- Turns a pinion when a notched disc swings; a spring returns it while the pinion turns freely, and otherwise the notch pushes it home.
- Datum: disc axis at the cover's underside; depths down.
- Disc: 63.6 mm, depth 0.1 to 5.4. Its notch reaches in to radius 27; the upper flank is at y -6.45 at rest, the lower one 7 degrees beyond whatever enters it. Travel 17 mm towards +y.
- Pinion: module 1, 32 stub teeth, 20 degrees, 33.6 mm across the tips, axis along x at y 41.5, depth 22.5; teeth x -34.7 to -22.2.
- Pocket: x -44.35 to -26, y -17 to 22, depth 5.4 (6.3 where x is below -38.05); and x -38.05 to -26, y 16 to 61.8, depth 7.45. Corners R2.5, but relieved to a flat where the spring ends; floor edges R1 at depth 7.45, sharp elsewhere.
- Spring: inside 4.6 mm, outside 6, at x -41.2, depth 3.15, ending at y 22; 35.5 mm long at rest, 8.6 N.
- 1.6 kN at notch and teeth.
- Greased; 100,000 a year.

Flat, toothed and needed in quantity, the rack suits sintered steel, pressed to one outline and hardened.

A toe 5 mm long reaches into the disc's notch, and the 7 degrees left beside it are the free angle. It is 5.1 mm thick, so 1.6 kN shears it at about 63 MPa. The tail behind it passes the disc's rim with 0.5 mm to spare, and the head widens to reach the pinion.

The teeth are 8.5 mm wide and lie wholly within the pinion's width. They are stubs, 1.75 mm deep in a head 7.15 mm high, because deep teeth press badly. A chamfer along the head clears the pocket's rounded floor.

The spring would buckle in an open trough, so an 18 mm peg guides it. At full travel the peg stops 0.5 mm short of the trough's end. Faces beside and above the rack have 0.15 mm of clearance.

CAD program (FreeCAD, mm):

```python
"""Rack, at rest. x and y are the brief's; z runs up, and the cover's underside is at z 44.5."""

import FreeCAD as App
import Part
from FreeCAD import Vector
from math import pi, radians, sin, tan

FACE = 44
MID = 22
CENTRES = 41.5
PINION_M = 1
PINION_N = 32
ADDENDUM, DEDENDUM = 0.8, 0.95  # stub teeth on rack and pinion
RACK_X, RACK_IN, RACK_FROM, RACK_TO, RACK_GAP, RACK_CORNER = -37.9, -32.3, -17, 44.8, 0.15, 2.5
TOE_X, TOE_FROM, TOE_TO, LUG_TO, KNEE, PEG_W, PEG_L = -27.8, -11.5, -6.5, -13.5, (8.5, 20), 3, 18
RACK_WALL, RACK_W, FLOOR_R = -26, 8.5, 1  # the pocket ends at RACK_WALL, because the housing beyond it carries the brake load
RETURN_D = 6
PITCH_Z = MID + PINION_M * PINION_N / 2
GASKET_T = 0.5
COVER_Z = FACE + GASKET_T
DISC_Z = 39.1


def rounded(corners):
    """A polygon from rows of (x, y, corner radius)."""
    points = [Vector(x, y, 0) for x, y, radius in corners]
    arcs = []
    for i, (x, y, radius) in enumerate(corners):
        point = points[i]
        back = (points[i - 1] - point).normalize()
        ahead = (points[(i + 1) % len(points)] - point).normalize()
        half = back.getAngle(ahead) / 2
        setback = radius / tan(half)
        middle = point + (back + ahead).normalize() * (radius / sin(half) - radius)
        arcs.append((point + back * setback, middle, point + ahead * setback, radius))
    edges = []
    for i, (start, middle, end, radius) in enumerate(arcs):
        if radius:
            edges.append(Part.Arc(start, middle, end).toShape())
        edges.append(Part.LineSegment(end, arcs[(i + 1) % len(arcs)][0]).toShape())
    return Part.Face(Part.Wire(edges))


RACK_TIP, RACK_ROOT, RACK_UNDER, RACK_TOP, RACK_HEAD = PITCH_Z - ADDENDUM, PITCH_Z + DEDENDUM, DISC_Z + RACK_GAP, COVER_Z - RACK_GAP, RACK_WALL - RACK_GAP
RETURN_X, RETURN_Z = RACK_X - RETURN_D / 2 - 2 * RACK_GAP, RACK_TOP - RETURN_D / 2
LUG_X, LUG_Z, TEETH_FROM = RETURN_X - RETURN_D / 2, RACK_TOP - RETURN_D, 20


def pocket(box, corner):
    x0, y0, x1, y1 = box
    return rounded([(x0, y0, corner), (x1, y0, corner), (x1, y1, corner), (x0, y1, corner)])


def rack_outline():
    """Seen from the cover: the spring's lug, the toe, a tail that passes the control disc, and the toothed head."""
    return rounded([(LUG_X, RACK_FROM, RACK_CORNER), (RACK_IN, RACK_FROM, 1), (RACK_IN, TOE_FROM, 0.5), (TOE_X, TOE_FROM, 0.5), (TOE_X, TOE_TO, 0.5), (RACK_IN, TOE_TO, 1),
                    (RACK_IN, KNEE[0], 20), (RACK_HEAD, KNEE[1], 5), (RACK_HEAD, RACK_TO, RACK_CORNER), (RACK_X, RACK_TO, RACK_CORNER), (RACK_X, LUG_TO, 0), (LUG_X, LUG_TO, 0)])


def peg():
    """It guides half the spring, which so stays straight in the open trough, and stops short of the trough's end at full travel."""
    return pocket((RETURN_X - PEG_W / 2, LUG_TO - 2, RETURN_X + PEG_W / 2, LUG_TO + PEG_L), PEG_W / 2 - 0.1)


def slab(face, z0, z1):
    return face.translated(Vector(0, 0, z0)).extrude(Vector(0, 0, z1 - z0))


pitch, flank = pi * PINION_M, tan(radians(20))
tip, root = pitch / 4 + ADDENDUM * flank, pitch / 4 - DEDENDUM * flank  # half the gap
gap = slab(rounded([(-tip, RACK_TIP, 0), (tip, RACK_TIP, 0), (root, RACK_ROOT, 0.35), (-root, RACK_ROOT, 0.35)]), 0, RACK_W)
# x, y and z of the profile turn to y, z and x
gap.Placement = App.Placement(Vector(RACK_HEAD - RACK_W, 0, 0), App.Rotation(Vector(1, 1, 1), 120))
gaps = [gap.translated(Vector(0, CENTRES - k * pitch, 0)) for k in range(-1, 8)]
head = Part.makeBox(RACK_W, RACK_TO - TEETH_FROM, RACK_TOP - RACK_TIP, Vector(RACK_HEAD - RACK_W, TEETH_FROM, RACK_TIP))
# a chamfer with a flat clears the pocket's rounded floor
chamfer = Part.Face(Part.makePolygon([
    Vector(RACK_HEAD - FLOOR_R - 0.2, 0, RACK_TIP),
    Vector(RACK_HEAD, 0, RACK_TIP),
    Vector(RACK_HEAD, 0, RACK_TIP + FLOOR_R),
    Vector(RACK_HEAD - 0.2, 0, RACK_TIP + FLOOR_R),
    Vector(RACK_HEAD - FLOOR_R - 0.2, 0, RACK_TIP),
])).extrude(Vector(0, RACK_TO, 0))
lug = slab(pocket((LUG_X, RACK_FROM, LUG_X + RETURN_D, 0), RACK_CORNER), LUG_Z, RACK_TOP)

envelope = slab(rack_outline(), RACK_TIP, RACK_TOP)
teeth = head.cut(gaps).cut(chamfer).common(envelope)
body = slab(rack_outline(), RACK_UNDER, RACK_TOP)
spring_peg = slab(peg(), RETURN_Z - PEG_W / 2, RETURN_Z + PEG_W / 2)
rack = body.multiFuse([teeth, lug.common(envelope), spring_peg]).removeSplitter()

result = rack
Part.show(result)
```
